The upper half of a small case on a therapy glove, 20,000 a year. It encloses an air distributor and keeps its soft tubes from being pulled off.

Datum: centre of the split plane, x to the front. The lower half measures 52 × 44 mm there, with 15 mm corners. Along its two long sides it has a lip 1 mm high and 0.7 mm thick, set in 1.1 mm from the edge. Inside, its ribs and cradles mirror this half's. Two 2.2 mm tapping screws come up through it at x -7, y ±12, and reach 4.5 mm above the split.

The distributor is a 7.4 mm barrel lying across at x 7, from y -16.5 to 16.5, with a soft bung whose head ends at y 17.7. Polyurethane tubes of 6 × 4 mm leave forward at y ±4 and ±12 and backward at y 4; an 8 × 5 mm hose leaves backward at y -4.5. Their stems are as thick as the tubes' bores. Barbs begin 8.2 mm from the barrel's axis, and a second one on the hose at 14.2 mm. It gets handled, and lies against clothing.

From outside, the case takes knocks and little load, so it is a 1.8 mm ABS shell, 7.5 mm high, with its upper edge rounded 6.5 mm so that it doesn't snag.

The useful work is inside. Ribs 1 mm thick cross the tubes 7.3 mm from the barrel's axis, just behind the first barbs, and another crosses the hose at 13.3 mm. Their arches are 5.5 mm across for the tubes and 7.25 mm for the hose. That squeezes the walls by a quarter, so a tug pulls the tube against its barb and no clamps are needed, as long as the case stays shut. Two cradles at y ±8 hold the barrel between its tails, and a rib stands behind the bung.

The screws alone wouldn't keep the front shut. At a modulus of about 40 N/mm², each tube there pushes back with 0.25 × 40 × 5.5 × 1 = 55 N. The four push with 220 N, 21 mm ahead of the only screws. That would bend each half by over 1 mm, and 0.25 mm is enough to lose the squeeze. Cement on the rim alone wouldn't do either: between the tube mouths it has only three lands of 1.7 × 1.8 mm, 11 mm ahead of the ribs.

So three webs 1.2 mm thick stand in the 2 mm gaps between the front tubes. They run from the barrel to the rim and reach down to the split. The lower half's designer is asked for the same three. The halves are joined with two-part acrylic cement on the webs, along both lips and across the front rim, and clamped shut until it sets. The outer two webs carry the most: half the push of the inner tube and two thirds of the outer one's, as the side wall is twice as far from it. That makes about 65 N on the 19 mm² of a web with its land of rim, or 3.4 N/mm² on average and about 9 at the barrel's end, which such a joint in ABS bears, and it falls as the polyurethane relaxes. The rib now spans 12 mm at most, and gives by less than 0.1 mm. A cemented case doesn't open again, so the distributor and its tubes are leak-tested first.

Two bosses with 1.7 mm pilot holes take the screws. A rebate along the long sides receives the lip; the ends have none, since the tubes leave there. Tube mouths are half-round notches in the rim, so everything draws straight out of the mould without slides.

The model, in CadQuery:

```python
"""Manifold top."""

import math
import cadquery as cq

DRAFT = 1
FINGERS = ("Index", "Middle", "Ring", "Little")
TUBE, HOSE = (6, 4), (8, 5)  # outside and bore
BARB_PITCH = 6
MANIFOLD, MANIFOLD_CORNER, MANIFOLD_EDGE, MANIFOLD_WALL = (52, 44, 15), 15, 6.5, 1.8
PORTS = {  # end of the manifold, place across it, tube
    "Index": (1, 12, TUBE), "Middle": (1, 4, TUBE), "Ring": (1, -4, TUBE), "Little": (1, -12, TUBE), "Thumb": (-1, 4, TUBE), "Hose": (-1, -4.5, HOSE),
}
GALLERY_AT = 7
GALLERY_D = 7.4
GALLERY_HALF = 16.5
BUNG_HEAD = 1.2
CLAMP_AT, CLAMP_BITE = 7.3, 0.25  # ribs of the shells, from the gallery: they squeeze this share of a tube's wall behind its barb
CRADLES, CRADLE_HORN, RIB, LIP, LIP_GAP = (-8, 8), 2, 1, (0.7, 1), 31
WEBS, WEB = (-8, 0, 8), 1.2  # between the front tubes: their places and thickness
MANIFOLD_SCREWS, BOSS_D, PILOT_D = ((-7, -12), (-7, 12)), 5, 1.7


def turned(profile):
    """A body of revolution about Z, from corners (radius, place along the axis)."""
    return cq.Workplane("XZ").polyline(profile).close().revolve(360, (0, 0, 0), (0, 1, 0))


def outline(inset):
    """The manifold's outline at its parting, less inset all round."""
    return (
        cq.Sketch()
        .rect(MANIFOLD[0] - 2 * inset, MANIFOLD[1] - 2 * inset)
        .vertices()
        .fillet(MANIFOLD_CORNER - inset)
    )


def plate(x, y, low, length, width, height):
    """An upright plate centred on x, y that widens with the draft towards the roof."""
    growth = 2 * height * math.tan(math.radians(DRAFT / 2))
    return (
        cq.Workplane("XY", origin=(x, y, low))
        .rect(length, width)
        .workplane(offset=height)
        .rect(length + growth, width + growth)
        .loft()
    )


def pebble(inset=0):
    """Half of the manifold's body above its parting, less inset all round."""
    return (
        cq.Workplane("XY")
        .placeSketch(outline(inset))
        .extrude(MANIFOLD[2] / 2 - inset, taper=2 * DRAFT)
        .faces(">Z")
        .edges()
        .fillet(MANIFOLD_EDGE - inset)
    )


def rim_band(outer, inner, height):
    """The lip's rebate, along both sides; the ends, where the tubes leave, have none."""
    return (
        cq.Workplane("XY")
        .placeSketch(outline(outer))
        .extrude(height)
        .cut(cq.Workplane("XY").placeSketch(outline(inner)).extrude(height))
        .cut(cq.Workplane("XY").box(2 * MANIFOLD[0], LIP_GAP + 2 * outer, 4 * height))
    )


def clamp_rib(end, reach, names):
    """Stands across these tubes, so far from the gallery, and pinches them on their tails."""
    x = GALLERY_AT + end * reach
    ports = [PORTS[name][1:] for name in names]
    low, high = min(y - size[0] / 2 - 1.4 for y, size in ports), max(y + size[0] / 2 + 1.4 for y, size in ports)
    rib = plate(x, (low + high) / 2, 0.2, RIB, high - low, MANIFOLD[2] / 2 - MANIFOLD_WALL)
    for y, (outside, bore) in ports:
        tube = (
            cq.Workplane("YZ", origin=(x, y, 0))
            .circle((outside - CLAMP_BITE * (outside - bore)) / 2)
            .extrude(RIB, both=True)
        )
        rib = rib.cut(tube)
    return rib


def tube_web(y):
    """Stands between two front tubes, from the gallery to the rim; cemented to the lower half's, it holds the clamp rib down."""
    length = MANIFOLD[0] / 2
    return pebble(MANIFOLD_WALL / 2).intersect(plate(GALLERY_AT + length / 2, y, 0, length, WEB, MANIFOLD[2] / 2))


roof = MANIFOLD[2] / 2 - MANIFOLD_WALL
shell = pebble().cut(pebble(MANIFOLD_WALL))

for y in CRADLES:  # cradles of the core, between its tails
    shell = shell.union(plate(GALLERY_AT, y, 0.2, GALLERY_D + 2 * CRADLE_HORN, RIB, roof))
for y in WEBS:
    shell = shell.union(tube_web(y))
shell = shell.cut(
    cq.Workplane("XZ", origin=(GALLERY_AT, 0, 0)).circle(GALLERY_D / 2 + 0.05).extrude(GALLERY_HALF, both=True)
)

shell = (
    shell.union(clamp_rib(1, CLAMP_AT, FINGERS))
    .union(clamp_rib(-1, CLAMP_AT, ("Thumb", "Hose")))
    .union(clamp_rib(-1, CLAMP_AT + BARB_PITCH, ("Hose",)))
)

# backs the gallery's plug
face, wall = GALLERY_HALF + BUNG_HEAD + 0.05, MANIFOLD[1] / 2 - MANIFOLD_WALL + 0.3
shell = shell.union(
    cq.Workplane("YZ", origin=(GALLERY_AT, 0, 0))
    .polyline([(face, 0.2), (wall, 0.2), (wall, 3), (face, roof)])
    .close()
    .extrude(RIB / 2, both=True)
)

boss = turned([(0, 0), (BOSS_D / 2 - 0.2, 0), (BOSS_D / 2, roof + 0.5), (0, roof + 0.5)])
pilot = turned([(0, 0), (PILOT_D / 2 + 0.3, 0), (PILOT_D / 2, 0.4), (PILOT_D / 2, roof - 0.2), (0, roof - 0.2)])
for x, y in MANIFOLD_SCREWS:
    shell = shell.union(boss.translate((x, y, 0))).cut(pilot.translate((x, y, 0)))

shell = shell.cut(rim_band(MANIFOLD_WALL - LIP[0] - 0.1, MANIFOLD_WALL + 0.5, LIP[1] + 0.1))

# The mouths of the six tubes in the manifold's rim.
for end, y, size in PORTS.values():
    shell = shell.cut(
        cq.Workplane("YZ", origin=(end * (MANIFOLD[0] / 2 - 8), y, 0)).circle(size[0] / 2 + 0.15).extrude(end * 12)
    )

result = shell
```
